Two toothed belts inside a robot's arm are reached through a window in a flat cast face. This cover closes it.
- Window corners, in mm on that face: (108,−86), (144,−86), (144,25), (112,25), (112,91), (69,91), (69,50), (90,26), (102,−24), (102,−68).
- M4 threads at (122,−93), (150,−84), (150,−34), (150,31), (118,42), (111,97), (63,97), (63,50).
- A rubber gasket lies between, 0.8 thick when squeezed.
- The next link's head turns above the face: radius 92 round (0,−35), and 4 mm up.
- Keeps out workshop dust; no load but its screws. Dealers take it off to change belts.
- Quantity: 1,500 a year.

The turning head decides the thickness. The cover's edge comes to 90 mm from the head's axis, just under its rim, where there are 4 mm above the face. The gasket takes 0.8 of that. A 2 mm sheet leaves 1.2 mm free; a 3 mm sheet would leave 0.2.

I cut it flat by laser from 5052 aluminium, which needs no tool and doesn't rust where the paint is scratched. Then it is tumbled, so nobody has to file its edges, and painted.

The outline follows the window with a rim about 12 to 14 mm wide along most of its length, enough for the gasket and the screws. Its corners are rounded. Ten 4.5 mm holes take the M4 screws.

Two of them, at (88,8) and (96,−56), hold the edge beside the turning head. Without them no screw would hold the cover from (63,50) to (122,−93), for 155 mm. To squeeze the gasket there from its free 1 mm to 0.8 takes about 8 N per mm of edge, and the sheet would bow by those 0.2 mm under less than 1 N per mm. So the gasket would stay unsqueezed along that edge, and dust could get in. With the two screws the longest gap is 65 mm, as on the opposite edge. Stiffness falls with the fourth power of the gap, and (155/65)⁴ makes the sheet about 32 times as stiff. It then presses on the gasket all the way, though less midway between screws, and that keeps dust out. Screw heads 7.6 mm across stay 2 mm outside the turning head's rim there.

The casting's eight threads don't serve these two holes. I ask its designer for two more M4 threads, 7 mm deep, at the same places, and the gasket's designer for two more 4.5 mm holes.

The model, in CadQuery:

```python
"""Belt hatch."""

import cadquery as cq

CLEAR = {3: 3.4, 4: 4.5, 5: 5.5, 6: 6.6, 8: 9, 10: 11, 12: 13.5, 16: 17.5, 20: 22}
COVER_SHEET = 2


def outline(points, thickness):
    """A plate through (x, y) corners; a third number rounds that corner."""
    plate = cq.Workplane("XY").polyline([p[:2] for p in points]).close().extrude(thickness)
    for x, y, r in (p for p in points if len(p) > 2):
        plate = plate.edges(cq.selectors.NearestToPointSelector((x, y, thickness / 2))).fillet(r)
    return plate


HATCH = [(96, -100, 10), (157, -100, 10), (157, 38, 10), (125, 38, 4), (125, 104, 10), (56, 104, 10), (56, 42, 10), (80, 16, 20), (90, -26, 20), (90, -68, 10)]
HATCH_SCREWS = [(122, -93), (150, -84), (150, -34), (150, 31), (118, 42), (111, 97), (63, 97), (63, 50),
                (88, 8), (96, -56)]  # the last two hold the edge beside the turning head

hatch = (
    outline(HATCH, COVER_SHEET)
    .faces(">Z")
    .workplane(origin=(0, 0, 0))
    .pushPoints(HATCH_SCREWS)
    .hole(CLEAR[4])
)

result = hatch
```
